A toothed belt in a positioning axis returns over a free-running idler. This part carries the idler on a sliding tension plate. 1,000 are needed a year.

Distances are from the plate's front face.
- The plate is 8 mm thick, aluminium, with an 8 mm hole for this part.
- Directly in front of it lies a fixed wall, 7 mm thick, with a slot 10.4 mm wide that the part passes through and moves along.
- The idler occupies 12 to 28 mm. It has a 5 x 11 x 5 mm ball bearing in each end; the inner rings measure 6.9 mm outside.
- The belt's middle is at 20 mm. Its two strands pull with up to 330 N together, at right angles to the axis.
- A carriage passes over the end at 31 mm.
- The idler must come off for a bearing change without disturbing the plate.
- Dry indoor use.

The pull acts on a cantilever, so the section where the 5 mm bearing seat begins decides the material. The lever from there to the belt is 8 mm: 330 x 8 = 2,640 N mm on 12.3 mm³, or 215 MPa. C45 yields at about 340 MPa; aluminium would leave little or nothing. The shaft is turned from both ends and blackened.

The foot is 8.03 mm in diameter and presses into the plate's 8 mm hole, with a taper to start it. A 10 mm collar rests on the plate and passes the wall's slot with 0.4 mm play in all. Ahead of the bearing it steps down to 6.5 mm for 1 mm, so that it touches only the inner ring.

A groove 4 mm in diameter, starting 0.05 mm beyond the idler, takes an E-clip, which comes off for a bearing change. The shaft ends at 30.05 mm, 0.95 mm short of the carriage.

CAD program (build123d, mm):

```python
"""Idler shaft. z = 0 is the front face of the wall; the plate's front face lies at z = -7."""

import math
from functools import cache
from build123d import *

AXIS_WALL = 7
PULLEY_GAP = 4
HUB_L = 8
TOOTH_L = 14
FLANGE_T = 1
IDLER_W = PULLEY_GAP + HUB_L - AXIS_WALL
IDLER_L = TOOTH_L + 2 * FLANGE_T
TENSION_T = 8
CUT = Mode.SUBTRACT


def outline(points):
    """A face through corners (a, b) or (a, b, radius)."""
    ends = []
    for before, corner, after in zip(points[-1:] + points[:-1], points, points[1:] + points[:1]):
        p = Vector(*corner[:2])
        if len(corner) < 3 or not corner[2]:
            ends.append((p, None, p))
            continue
        a, b = (Vector(*before[:2]) - p).normalized(), (Vector(*after[:2]) - p).normalized()
        half = math.acos(a.dot(b)) / 2
        leg = corner[2] / math.tan(half)
        ends.append((p + a * leg, p + (a + b).normalized() * (corner[2] / math.sin(half) - corner[2]), p + b * leg))
    edges = []
    for (start, middle, end), following in zip(ends, ends[1:] + ends[:1]):
        if middle is not None:
            edges.append(Edge.make_three_point_arc(start, middle, end))
        if (following[0] - end).length > 1e-6:
            edges.append(Edge.make_line(end, following[0]))
    return Face(Wire(edges))


def rect(a0, a1, b0, b1, r=0):
    return [(a0, b0, r), (a1, b0, r), (a1, b1, r), (a0, b1, r)]


def turned(profile, places=(Location(),), mode=Mode.ADD):
    """Revolves corners (radius, z) about the z axis of each place."""
    body = Solid.revolve(Plane.XZ * outline(profile), 360, Axis.Z)
    add([place * body for place in places], mode=mode)


CLIP_W = IDLER_W + IDLER_L + 0.05
CLIP_GROOVE = (2, CLIP_W, CLIP_W + 0.75)  # for DIN 6799 4
IDLER_SHAFT = [(3.6, -AXIS_WALL - TENSION_T), (4.015, 0.5 - AXIS_WALL - TENSION_T), (4.015, -AXIS_WALL), (5, -AXIS_WALL), (5, IDLER_W - 1), (3.25, IDLER_W - 1), (3.25, IDLER_W),
               (2.5, IDLER_W), (2.5, CLIP_W + 1.7), (2.2, CLIP_W + 2)]


@cache
def make_idler_shaft():
    with BuildPart() as part:
        turned([(0, IDLER_SHAFT[0][1]), *IDLER_SHAFT, (0, IDLER_SHAFT[-1][1])])
        turned(rect(CLIP_GROOVE[0], 3, *CLIP_GROOVE[1:]), mode=CUT)
    return part.part


result = make_idler_shaft()
```
